A plastic ball socket needs a retainer that lets a 10 mm ball in by hand, keeps it there, and can be levered off with a screwdriver under its crown. Seen along the socket, with the ball's centre as datum and the mouth below, the socket offers a groove 6.4 mm wide and of 8 mm radius over its back (the back itself has 9 mm), a screwdriver channel 5.5 mm wide that runs lengthwise beneath the crown with its floor 7 mm from the centre, flats 7.2 mm to each side, and below them slots 1 mm wide that slope inward at 45 degrees. Each slot's upper face passes 5 mm from the centre, and the slots end 3 mm from the middle. The socket's edge between each flat and that upper face is rounded to a 2.4 mm radius. It lives outdoors in road salt from -30 to +80 °C; two go on each of 200,000 gas struts, so 400,000 are made a year.

Opening 3 mm for every ball and closing again asks for spring steel, and the shape is one bent strip. It is parted from 0.5 mm hardened strip, formed, and coated with black zinc flake against the salt.

The strip is 6 mm wide, which leaves 0.2 mm at each side of the groove. Its crown has an inside radius of 8.3 mm. That is 0.3 mm off the groove's floor, and the outside, at 8.8 mm, stays below the socket's back.

The sides run down the flats, which keep the clip from turning. The legs then lean in at 45 degrees along the slots and end 7 mm apart, just where they touch the ball. A ball going in spreads them outward. One pulled back presses them flat onto the slots' lower faces, where friction keeps them from spreading.

The tighter bends have a 2.4 mm inside radius, nearly five thicknesses, so hardened strip does not crack. The ends' corners are rounded by 0.5 mm.

CAD program (CadQuery, mm):

```python
"""Socket clip."""

from math import cos, radians, sin, tan
import cadquery as cq

BALL = 10
GROOVE_R = 8
FLAT = 7.2
SLOT_ANGLE = 45
CLIP_W, CLIP_R, CLIP_SPAN = 6, GROOVE_R + 0.3, 90
CLIP_T, CLIP_BEND, CLIP_GAP, CLIP_CORNER = 0.5, 2.4, 7, 0.5  # its ends close behind the ball


def on_slope(x, distance):
    """The point at x on a line that lies at the slots' angle, this far from the ball's centre."""
    return (x, (x * cos(radians(SLOT_ANGLE)) - distance) / sin(radians(SLOT_ANGLE)))


def clip_block(out):
    """A solid block bounded by the clip's inner face moved out by this much, closed at the bottom."""
    flat = FLAT + out
    peak = (CLIP_R + out) / cos(radians(CLIP_SPAN / 2))
    side = [(flat, peak - flat * tan(radians(CLIP_SPAN / 2))), on_slope(flat, BALL / 2 + out)]
    corners = [(0, peak), *side, on_slope(0, BALL / 2 + out), *((-x, z) for x, z in reversed(side))]
    return (
        cq.Workplane("XZ")
        .polyline(corners)
        .close()
        .extrude(CLIP_W / 2, both=True)
        .edges("|Y and (<X or >X)")
        .fillet(CLIP_BEND + out)
        .edges("|Y and >Z")
        .fillet(CLIP_R + out)
    )


# the gap's sides are square to the slopes
end_x, end_z = on_slope(CLIP_GAP / 2, BALL / 2)
gap_top = end_z + end_x * tan(radians(SLOT_ANGLE))
gap_bottom = gap_top - BALL * tan(radians(SLOT_ANGLE))
gap = (
    cq.Workplane("XZ")
    .polyline([(0, gap_top), (BALL, gap_bottom), (-BALL, gap_bottom)])
    .close()
    .extrude(CLIP_W, both=True)
)

clip = clip_block(CLIP_T).cut(clip_block(0)).cut(gap)

# the corners of both ends
result = clip.edges().filter(lambda e: e.Length() < CLIP_T + 0.01).fillet(CLIP_CORNER)
```
